On a lift carriage, two upright cheeks hold the mast rollers, and a wide plate behind them holds the forks. Each fork hangs well outside its cheek, so the plate needs a brace on each side.

Datum: carriage centre, fork plate's front face, carriage's lower edge.
- The cheek's outer face is 150 mm from the centre. It reaches 144 mm forward above height 235, but only 132 mm below 200, and ends at 445.
- The fork is centred at 335 mm. Its upper hook pulls rearwards with 12 kN at height 400, and its shank pushes forwards with 12 kN at the carriage's lower edge.
- The plate spans heights 20 to 387.
- A measuring wire, hung on an M4 eye, runs vertically 250 mm from the centre and 76 mm forward. Its encoder comes up to height 4 at the lowest position.
- The other side carries a code reader's clamp, on two M6 screws 15 mm apart at height 345, the nearer one 146 mm along the brace from the cheek. Two M6 × 8 screws only fill their holes there, 110 mm along, at heights 265 and 375.
- 200 a year.

A slanting plate from the cheek's front to the fork plate closes a triangle behind each fork. I cut it by laser from 8 mm S355 and weld both ends. It is 250 mm long and meets the fork plate 360 mm from the centre, just outside the fork's middle.

At 33° to the fork plate, the hook's 12 kN becomes at most 12 / sin 33° = 22 kN along the brace, and the shank's push as much the other way, 400 mm lower. If the brace took both alone, they would bend it in its own plane with 22 kN × 0.4 m = 8.8 kNm. At the cheek it is 188 mm high, so its section modulus is 8 × 188² / 6 = 47 100 mm³, and the stress at its edges would be about 190 MPa. S355 yields at 355 MPa, and the fork plate takes part of the push. The weld at the cheek feels this at every lift, and its fatigue is still to be worked out.

There its lower edge is at 232 mm, because the cheek steps back below. Towards the fork plate the edge drops to 55 mm, which leaves room for the wire's eye above the encoder. The eye's M4 thread is in that edge, at mid-thickness. The clamp's M6 threads go right through, as do two more M6 holes. One shape therefore serves both sides when turned over.

The model, in FreeCAD:

```python
"""Carriage wing, the brace, lying flat: x runs along it from its end at the cheek, y is the height above the carriage's lower edge, z its thickness."""

import math
import FreeCAD as App
import Part
from FreeCAD import Vector

Y = Vector(0, 1, 0)
PITCH = {3: 0.5, 4: 0.7, 5: 0.8, 6: 1, 8: 1.25, 10: 1.5, 12: 1.75, 16: 2}
CARRIAGE_H = 407
CARRIAGE_Y = 1884
CHEEK_X = 130
CHEEK_T = 20
WING_FROM, WING_TO, WING_T = Vector(CHEEK_X + CHEEK_T, 1748, 0), Vector(360, CARRIAGE_Y, 0), 8
WING_SCREWS = [(110, 265), (110, 375)]
READER_CLAMP = (165, 345)
WIRE_EYE = Vector(116.5, 55, WING_T / 2)


def outline(points):
    """A closed outline through (u, v) or (u, v, corner radius)."""
    corners = []
    for before, here, after in zip(points[-1:] + points[:-1], points, points[1:] + points[:1]):
        p = Vector(here[0], here[1], 0)
        if len(here) < 3:
            corners.append([p])
            continue
        a = (Vector(before[0], before[1], 0) - p).normalize()
        b = (Vector(after[0], after[1], 0) - p).normalize()
        half = math.acos(a.dot(b)) / 2
        leg = here[2] / math.tan(half)
        middle = (a + b).normalize() * (here[2] / math.sin(half) - here[2])
        corners.append([p + a * leg, p + middle, p + b * leg])
    edges = []
    for here, after in zip(corners, corners[1:] + corners[:1]):
        if len(here) == 3:
            edges.append(Part.Arc(*here).toShape())
        if (after[0] - here[-1]).Length > 1e-5:
            edges.append(Part.makeLine(here[-1], after[0]))
    return Part.Face(Part.Wire(edges))


def bore(shape, d, at, way, length):
    return shape.cut(Part.makeCylinder(d / 2, length, at, way))


def holes(shape, d, points):
    for x, y in points:
        shape = bore(shape, d, Vector(x, y, -1), Vector(0, 0, 1), WING_T + 2)
    return shape


def drilled(shape, d, at, way, depth):
    """A blind hole that ends in the drill's point."""
    shape = bore(shape, d, at, way, depth)
    return shape.cut(Part.makeCone(d / 2, 0, 0.3 * d, at + way * depth, way))


def tapped(shape, d, at, way, depth):
    pitch = PITCH[d]
    shape = bore(shape, d, at, way, depth)
    return drilled(shape, round(d - pitch + 0.01, 1), at, way, depth + 3 * pitch)


CLAMP_SCREWS = [(4, 0), (19, 0)]

long = (WING_TO - WING_FROM).Length
profile = outline([(0, 420), (0, 232), (48, 228, 30), (100, 55, 18), (long, 55), (long, CARRIAGE_H - 22)])
wing = profile.extrude(Vector(0, 0, WING_T))
wing = holes(wing, 6, [(READER_CLAMP[0] - u, READER_CLAMP[1] + v) for u, v in CLAMP_SCREWS] + WING_SCREWS)
wing = tapped(wing, 4, WIRE_EYE, Y, 8)

result = wing
Part.show(result)
```
